Lid and brick deck of a toy robot. Heights from the ground, back at +y, mm.

- Drum below: rim at 38.7, radii 32.66 to 34.16. Its button notch, 7.4 wide at 62° from +x, needs closing down to 35.4; button stops reach 6.9 to each side. Four ribs inside, at 45°, 120°, 233° and 315° from +x, reach in to radius 32.44 at the rim.
- Chassis towers at (±22.3, ±19): sockets Ø4.5, floor at 29.8, 2 mm screws from below.
- Clear dome: stands at 41.3, outside radius 34.1, bore 33.0. Its inner bead, radius 32.65, has a ramp meeting radius 32.95 at height 42.77. Pull-off 20 N at most.
- Figure: spigot Ø10.4 × 4.4 with an O-ring 8 × 1.5.
- Pens to Ø9.8 pass through the centre. Their sliding sleeve, Ø12.4 at its top, height 37.8, rises 2.5 and must stop there.
- USB socket: y 25.5 to 32.3, 8.94 wide, heights 32.2 to 35.5; plugs get forced. The drum's window round it, 12.9 wide, heights 30.4 to 37.3, needs closing above the main board.
- Main board: lies on the towers, top at 32.2, with Ø5 notches for the screw posts. It holds down the cell's saddle, which pushes it up near (±7.5, −19.5); it needs backing there.
- Bricks: 4.8 studs, 8 grid.

Children lean on it with 50 N. 60,000 yearly.

One ABS moulding does the work of lid, deck and pen guide. The deck is 1.8 mm thick with its top at 44.8 mm. Four studs stand on a 24 mm square, three grid steps apart, and are cored from below so that they do not sink.

The central tube has a 10.7 mm mouth, which squeezes the figure's O-ring and passes the pens. It steps out to 12.6 mm at 40.3 mm, and that shoulder ends the sleeve's lift. The 4.5 mm above it takes the spigot.

Three detents, each only 6° long, reach out to radius 32.95 mm and catch the dome's bead by 0.3 mm. Between them the dome's rim is free to flex. Two slides form the groove below the deck.

Four posts run down into the towers. A tongue fills the button's notch, so the cover fits one way only. A rib 0.3 mm behind the USB socket backs it up if a plug is forced. It is 6 mm wide and 1.3 mm thick, and meets the socket 7.5 mm below the deck. Alone it would yield at about 9 N (1.69 mm³ × 40 MPa / 7.5 mm), while an ordinary plug can take 20 N to insert. So a web 1.3 mm thick and as tall as the rib runs 6 mm from its middle toward the central tube; 50 N then stresses the two to about 24 MPa (50 N × 7.5 mm / 15.8 mm³).

The part in CadQuery (millimetres):

```python
"""Top cover."""

import math
import cadquery as cq

DRAFT = 0.6
RIB, ROOT_R = 1.3, 0.35  # a rib's thickness at its foot, and the blend there
LEAD_IN = 0.3
PLAY = 0.1  # a side, where mouldings locate each other
SHORT_SCREW = 6
PILOT_D = 1.6
FOOT_R, FOOT_Z = 35.0, 2.8
SEAM_Z, SEAM_GAP = 38.7, 0.3
DOME_R, BAND_Z = 34.1, 41.3
WALL = 1.5
DECK_R, DECK_TOP_R, DECK_Z = 32.2, 32.15, 44.8
GROOVE_R, GROOVE_Z, GROOVE_RAMP = 31.8, 42.8, 0.4
STUD_D, STUD_H, STUD_PITCH = 4.8, 1.7, 24  # toy-brick studs, three steps of the 8 mm grid apart
DECK_T, DECK_INSIDE_R = 1.8, 30.7
LIP_R, LIP_T, LIP_H, LIP_RIB_D, LIP_RIBS = 32.35, 1.2, 1.8, 0.56, 6
PEN_MOUTH_D, PEN_WALL, PEN_TUBE_Z = 10.7, 1.2, 33.5
POST_TIP_D, POST_SINK = 4.3, 1.2
BACKING_X, BACKING_Y, BACKING_L, SKIRT_W = 7.2, -19.5, 4.0, 15.0
DETENT_R, DETENT_LAND, DETENT_ARC, DETENTS = 32.95, 0.2, 6, 3
FLOOR_T = 1.8
FLOOR_Z = FOOT_Z + FLOOR_T
TOWER_X = 22.3
TOWER_Y = 19.0
GRIP_R = 6.55
GRIP_TOP = 37.8
GRIP_FLOAT = 2.5
BOARD_R, BOARD_T, BOARD_Z = 30.0, 1.2, 31.0
BOARD_TOP = BOARD_Z + BOARD_T
USB_W, USB_H, USB_L, USB_MOUTH_Y = 8.94, 3.26, 6.8, 32.3  # USB Type-C receptacle
USB_Z = BOARD_TOP + USB_H / 2
BUTTON_TURN = -28
BUTTON_Z = 33.2
BUTTON_W = 7.0
BUTTON_H = 4.0
BUTTON_PLAY = 0.2
WING_W = 10.4
STOP_T = 1.5
STOP_X = WING_W / 2 + 2 * PLAY + STOP_T
TOWERS = [(sx * TOWER_X, sy * TOWER_Y) for sx in (1, -1) for sy in (1, -1)]


def lean(height):
    """How far a drafted wall leans over that height."""
    return height * math.tan(math.radians(DRAFT))


def drum_r(z):
    return FOOT_R + (DOME_R - FOOT_R) * (z - FOOT_Z) / (BAND_Z - FOOT_Z)


def grip_r(z):
    return GRIP_R - lean(z - FLOOR_Z)


def section(*corners):
    """A half section from (radius, height) corners, to revolve about Z."""
    return cq.Workplane("XZ").polyline(corners).close()


def boss(diameter, bottom, top):
    """A drafted post, of that diameter at its foot, where it is blended."""
    r = diameter / 2
    return (
        cq.Workplane("XZ")
        .moveTo(r + ROOT_R, bottom)
        .radiusArc((r, bottom + ROOT_R), ROOT_R * 1.1)
        .lineTo(r - lean(top - bottom), top)
        .lineTo(0, top)
        .lineTo(0, bottom)
        .close()
        .revolve()
    )


def pilot_hole(depth):
    """The hole for a thread-forming screw, from z = 0 down, with its lead-in."""
    mouth = PILOT_D / 2 + lean(SHORT_SCREW / 2)
    return section((0, 0), (mouth + LEAD_IN, 0), (mouth, -LEAD_IN), (mouth - lean(depth), -depth), (0, -depth)).revolve()


def apron(inside, outside, width, top, bottom):
    """A drafted strip of round wall that hangs from the cover at +Y, with a lead-in at its lower corners."""
    draft = lean(top - bottom)
    ring = section((inside, top), (inside + draft, bottom), (outside - draft, bottom), (outside, top)).revolve()
    half = width / 2
    side = [(half - draft - LEAD_IN, bottom), (half - draft, bottom + LEAD_IN), (half, top)]
    outline = side + [(-x, z) for x, z in reversed(side)]
    return ring.intersect(cq.Workplane("XZ").polyline(outline).close().extrude(-FOOT_R))


under, band, lip_z = DECK_Z - DECK_T, SEAM_Z + SEAM_GAP, SEAM_Z - LIP_H
shoulder, post_end = GRIP_TOP + GRIP_FLOAT, BOARD_Z - POST_SINK
mouth, guide = PEN_MOUTH_D / 2, grip_r(GRIP_TOP) + PLAY
bore = guide + lean(shoulder - PEN_TUBE_Z)
tube = bore + PEN_WALL + lean(under - PEN_TUBE_Z)
cover = section(
    (mouth + LEAD_IN, DECK_Z), (DECK_TOP_R - 0.2, DECK_Z), (DECK_TOP_R, DECK_Z - 0.2), (DECK_R, GROOVE_Z),
    (GROOVE_R, GROOVE_Z - GROOVE_RAMP), (GROOVE_R, BAND_Z), (DOME_R, BAND_Z), (drum_r(band), band),
    (drum_r(band) - 0.6, band), (drum_r(band) - 0.6, SEAM_Z),
    # Lip that enters the drum
    (LIP_R, SEAM_Z), (LIP_R, lip_z + LEAD_IN), (LIP_R - LEAD_IN, lip_z), (LIP_R - LIP_T, lip_z),
    (LIP_R - LIP_T - 0.05, band + 0.5), (DECK_INSIDE_R + 0.05, BAND_Z - 0.5), (DECK_INSIDE_R, under - 0.6), (DECK_INSIDE_R - 0.6, under),
    # Pen tube: it guides the pen grip, whose lift ends at the shoulder
    (tube + 0.6, under), (tube, under - 0.6), (bore + PEN_WALL, PEN_TUBE_Z), (bore + 2 * LEAD_IN, PEN_TUBE_Z), (bore, PEN_TUBE_Z + 2 * LEAD_IN),
    (guide, shoulder), (mouth - lean(DECK_Z - LEAD_IN - shoulder), shoulder), (mouth, DECK_Z - LEAD_IN),
).revolve()

# Three detents on the deck's rim hold the dome
detent = section(
    (DECK_R - 0.2, GROOVE_Z), (DETENT_R, GROOVE_Z), (DETENT_R, GROOVE_Z + DETENT_LAND), (DECK_R - 0.2, DECK_Z - 0.2)
).revolve(DETENT_ARC)
for k in range(DETENTS):
    cover = cover.union(detent.rotate((0, 0, 0), (0, 0, 1), 90 - DETENT_ARC / 2 + k * 360 / DETENTS))

studs = (
    cq.Workplane("XY", origin=(0, 0, DECK_Z))
    .rarray(STUD_PITCH, STUD_PITCH, 2, 2)
    .circle(STUD_D / 2)
    .extrude(STUD_H)
    .edges(">Z")
    .fillet(0.3)
)
# Each stud is cored from below
cores = (
    cq.Workplane("XY", origin=(0, 0, under))
    .rarray(STUD_PITCH, STUD_PITCH, 2, 2)
    .circle(1.2)
    .extrude(DECK_T + 0.2)
)
cover = cover.union(studs).cut(cores)

# Screw posts, whose tips enter the towers of the chassis
post = boss(POST_TIP_D + 2 * lean(under - post_end), post_end - under, 0).edges(">Z").chamfer(LEAD_IN).val()
pilot = pilot_hole(under - post_end).val()
tips = cq.Workplane(cq.Plane((0, 0, post_end), (1, 0, 0), (0, 0, -1))).pushPoints(TOWERS)
cover = cover.union(tips.eachpoint(lambda loc: post.moved(loc), True))
cover = cover.cut(tips.eachpoint(lambda loc: pilot.moved(loc), True))

# Small ribs on the lip centre the drum
lip_rib = cq.Solid.makeCone(LIP_RIB_D / 4, LIP_RIB_D / 2, LIP_H - LEAD_IN, cq.Vector(0, 0, LEAD_IN - LIP_H))
cover = cover.union(
    cq.Workplane("XY", origin=(0, 0, SEAM_Z))
    .polarArray(LIP_R, 180 / LIP_RIBS, 360, LIP_RIBS)
    .eachpoint(lambda loc: lip_rib.moved(loc), True)
)

# Rib behind the charging socket, which backs it up if a plug is forced, and a web that stiffens the rib
rib_y = USB_MOUTH_Y - USB_L - 2 * PLAY - RIB / 2
web_l = 6 + RIB / 2
cover = cover.union(
    cq.Workplane("XY", origin=(0, rib_y, under)).rect(6, RIB).extrude(USB_Z - under, taper=DRAFT)
)
cover = cover.union(
    cq.Workplane("XY", origin=(0, rib_y - web_l / 2, under)).rect(RIB, web_l).extrude(USB_Z - under, taper=DRAFT)
)

# A skirt straddles the socket and closes the drum's window round it
cover = cover.union(apron(LIP_R - LIP_T, LIP_R - LEAD_IN, SKIRT_W, lip_z, BOARD_TOP + 2 * PLAY))
window_w, window_h = USB_W + 2 * LEAD_IN, USB_H + 2 * PLAY
window_top_w = window_w - 2 * window_h * math.tan(math.radians(2 * DRAFT))
cover = cover.cut(
    cq.Workplane("XZ", origin=(0, BOARD_R, 0))
    .polyline([
        (-window_w / 2, BOARD_TOP), (window_w / 2, BOARD_TOP),
        (window_top_w / 2, BOARD_TOP + window_h), (-window_top_w / 2, BOARD_TOP + window_h),
    ])
    .close()
    .extrude(BOARD_R - FOOT_R)
)

# The lip is open for the button's stops. A tongue fills the notch over the button: it enters first, and only one way round
notch = (
    cq.Workplane("XY")
    .box(2 * (STOP_X + LEAD_IN), WALL * 4, LIP_H, centered=(True, True, False))
    .translate((0, BOARD_R, lip_z))
)
tongue = apron(
    drum_r(band) - WALL + 2 * PLAY, drum_r(band), BUTTON_W + 2 * BUTTON_PLAY, band, BUTTON_Z + BUTTON_H / 2 + BUTTON_PLAY
)
cover = cover.cut(notch.rotate((0, 0, 0), (0, 0, 1), BUTTON_TURN))
cover = cover.union(tongue.rotate((0, 0, 0), (0, 0, 1), BUTTON_TURN))

# Two ribs back the main board where it holds the cell's saddle down
cover = cover.union(
    cq.Workplane("XY", origin=(0, 0, under))
    .pushPoints([(BACKING_X, BACKING_Y), (-BACKING_X, BACKING_Y)])
    .rect(RIB, BACKING_L)
    .extrude(BOARD_TOP + PLAY - under, taper=DRAFT)
)

result = cover
```
